Design the insulation that fills the gap around a thermoelectric module. The module sits between a hot-and-cold aluminium block and a water-cooled copper plate.

1. The block's face is 80 x 64 mm; the plate is 80 x 62 mm. Both share one centre with the module.
2. The module is 50 x 50 mm and 4 mm thick, and sets the gap. Nothing else may keep the plate from seating on it.
3. Four M4 screws cross the gap, on 64 x 50 mm, the longer distance along the 80 mm side.
4. Two leads 1.8 mm thick leave the module at the middle of one 50 mm edge, toward an end of the 80 mm side.
5. The block runs from -40 to 180 °C, the plate from -10 to 60 °C. Moist air must be kept away from the module.
6. Volume: 1600 a year.

The gap has to be filled without taking force from the module, so the collar is soft: silicone sponge, which stands 180 °C and stays elastic at -40 °C. A solid frame would have to match the module's thickness exactly.

I cut it from 6 mm sheet. Closed to 4 mm, it is squeezed by a third, enough to touch both faces and let no moist air pass along them. The outline follows the block's 80 x 64 mm face, and the opening is the module's own 50 x 50 mm.

A slot 5 mm wide runs from the opening to one end and lets both leads out side by side, 3.6 mm together, without being pinched. The sponge alone doesn't meet point 5 here: closed, the slot measures 5 x 4 mm, the leads fill only about 5 of its 20 mm², and the rest would let moist air through to the module. So once the plate is screwed down, the outer 5 mm of the slot are filled round the leads with neutral-curing silicone sealant that stands 180 °C and gives off alcohol; the kind that gives off acetic acid attacks the copper plate and the module's soldered joints, and the neutral kind that gives off an oxime attacks copper too. This takes less than 0.1 mL, which must cure before the block is first cooled. It cures from its open end, about 3 mm in the first days, so 5 mm need about a week; the slot's whole 15 mm would need many. Put in last, the sealant can't hold the plate off the module. The screw holes are 4.5 mm and leave 4.75 mm of sponge beside the opening. All edges are straight through, so one stroke of a steel-rule die makes the part.

The part in FreeCAD (millimetres):

```python
"""Foam collar."""

import FreeCAD as App
import Part
from FreeCAD import Vector

SIDES = (-1, 1)
CLEAR = {2: 2.4, 3: 3.4, 4: 4.5}
BLOCK_D = 80
BLOCK_H = 64
PELTIER = 50
COLLAR_T = 6
PLATE_SCREWS = (64, 50)


def grid(w, h, x=0, y=0):
    return [(x + i * w / 2, y + j * h / 2) for j in SIDES for i in SIDES]


collar = Part.makeBox(BLOCK_D, BLOCK_H, COLLAR_T, Vector(-BLOCK_D / 2, -BLOCK_H / 2, 0))
collar = collar.makeFillet(1, [e for e in collar.Edges if e.BoundBox.ZLength > COLLAR_T / 2])

window = Part.makeBox(PELTIER, PELTIER, COLLAR_T, Vector(-PELTIER / 2, -PELTIER / 2, 0))
leads = Part.makeBox(BLOCK_D, 5, COLLAR_T, Vector(0, -2.5, 0))  # way for the leads, its outer end filled round them with silicone sealant once the plate is on
holes = [Part.makeCylinder(CLEAR[4] / 2, COLLAR_T, Vector(x, y, 0)) for x, y in grid(*PLATE_SCREWS)]

collar = collar.cut(window).cut(leads)
for hole in holes:
    collar = collar.cut(hole)

result = collar
Part.show(result)
```
